This part closes a CF40 vacuum port and carries two water tubes through it. We need 400 a year, at catalogue-part cost.

Datum: the sealing face and its axis. The port, to ISO 3669, is 69.9 mm across, with a knife edge 41.9 mm across, 0.65 mm under its land, with a 20 degree flank. Between the two faces goes a copper gasket, 48.1 x 36.8 x 2 mm. Six M6 bolts on a 58.7 mm circle suit a thickness of 12.7 mm.

The tubes are 304 stainless, 6.35 mm outside with a 0.89 mm wall. They cross square to the face, 10 mm either side of the axis, in line with two bolts, and are pushed in from the air side. Each is TIG welded in, with a fillet 1.7 mm high, and may put 1.9 N·m of bending on its joint.

Vacuum is 1e-10 mbar and bake 300 °C. No gas may be trapped, and helium must reach the gasket's rim. Our lathe can't profile a face; its boring bars have an edge 0.8 mm wide.

I turn it from 304 bar, which welds to the tubes, takes the bake and costs less than 316LN. Land, recess and knife edge are cut in one chucking; holes and the grooves across the land follow on the mill.

The 48.3 mm recess centres the gasket with 0.1 mm a side. Boring bars cut the 20 degree flank, so it ends in a flat root 0.8 mm wide and 1.52 mm deep. The clamped gasket reaches 1.0 mm down, so the root stays clear.

The floor is sunk 2.2 mm, which keeps the 1.7 mm fillets below the land. Welding there, on the vacuum side only, leaves the gap round each tube open to air. The tube holes are reamed to 6.5 mm, a gap of 0.075 mm a side, and chamfered 0.3 mm at the back to lead the tubes in.

Two grooves, 1.5 mm wide and 0.7 mm deep, cross the land and open the recess wall to helium. They end 3.2 mm outside the knife edge. The bolt holes are 6.8 mm, and a narrow groove runs round the rim.

The model, in CadQuery:

```python
"""Flange."""

from math import radians, tan
import cadquery as cq

FLANGE_D, FLANGE_T, FLANGE_CHAMFER, EDGE_BREAK = 69.9, 12.7, 0.3, 0.15
BOLTS, BOLT_HOLE, BOLT_CIRCLE = 6, 6.8, 58.7
RECESS_D, FLOOR_DEPTH = 48.3, 2.2
KNIFE_D, KNIFE_DEPTH, KNIFE_FLANK = 41.9, 0.65, 20
ROOT_W = 0.8  # the flank ends in a flat root, clear under the gasket, as wide as the tool's edge
RIM_GROOVE_W, RIM_GROOVE_DEPTH = 0.9, 0.5
LEAK_GROOVE_W, LEAK_GROOVE_DEPTH = 1.5, 0.7
TUBE_HOLE = 6.5  # reamed for a close weld gap, and left open to the air side
TUBE_CENTRES = 20


def slope(degrees):
    return tan(radians(degrees))


ROOT_DEPTH = KNIFE_DEPTH + ((RECESS_D - KNIFE_D) / 2 - ROOT_W) * slope(KNIFE_FLANK)

flange = cq.Workplane("XY").circle(FLANGE_D / 2).extrude(-FLANGE_T).faces(">Z").edges().chamfer(FLANGE_CHAMFER)

# Gasket recess, knife edge and sunken floor
recess = (
    cq.Workplane("XZ")
    .polyline([
        (0, 0), (0, -FLOOR_DEPTH), (KNIFE_D / 2, -FLOOR_DEPTH), (KNIFE_D / 2, -KNIFE_DEPTH), (RECESS_D / 2 - ROOT_W, -ROOT_DEPTH),
        (RECESS_D / 2, -ROOT_DEPTH), (RECESS_D / 2, -EDGE_BREAK), (RECESS_D / 2 + EDGE_BREAK, 0),
    ])
    .close()
    .revolve(360, (0, 0), (0, 1))
)
flange = flange.cut(recess)

# Rim groove
rim_groove = (
    cq.Workplane("XZ")
    .moveTo(FLANGE_D / 2, -FLANGE_T / 2)
    .rect(2 * RIM_GROOVE_DEPTH, RIM_GROOVE_W)
    .revolve(360, (0, 0), (0, 1))
)
flange = flange.cut(rim_groove)

# Leak-test grooves across the land
leak_grooves = (
    cq.Workplane("XY")
    .pushPoints([(0, (FLANGE_D + RECESS_D) / 4), (0, -(FLANGE_D + RECESS_D) / 4)])
    .box(LEAK_GROOVE_W, (FLANGE_D - RECESS_D) / 2 + LEAK_GROOVE_W, 2 * LEAK_GROOVE_DEPTH)
)
flange = flange.cut(leak_grooves)

flange = (
    flange.copyWorkplane(cq.Workplane("XY"))
    .polarArray(BOLT_CIRCLE / 2, 0, 360, BOLTS)
    .cskHole(BOLT_HOLE, BOLT_HOLE + 2 * EDGE_BREAK, 90)
)
flange = (
    flange.copyWorkplane(cq.Workplane("XY", origin=(0, 0, -FLOOR_DEPTH)))
    .pushPoints([(TUBE_CENTRES / 2, 0), (-TUBE_CENTRES / 2, 0)])
    .cskHole(TUBE_HOLE, TUBE_HOLE + 2 * EDGE_BREAK, 90)
)

# The back's rim and holes are chamfered, under the washers and where the tubes go in
result = flange.faces("<Z").edges().chamfer(FLANGE_CHAMFER)
```
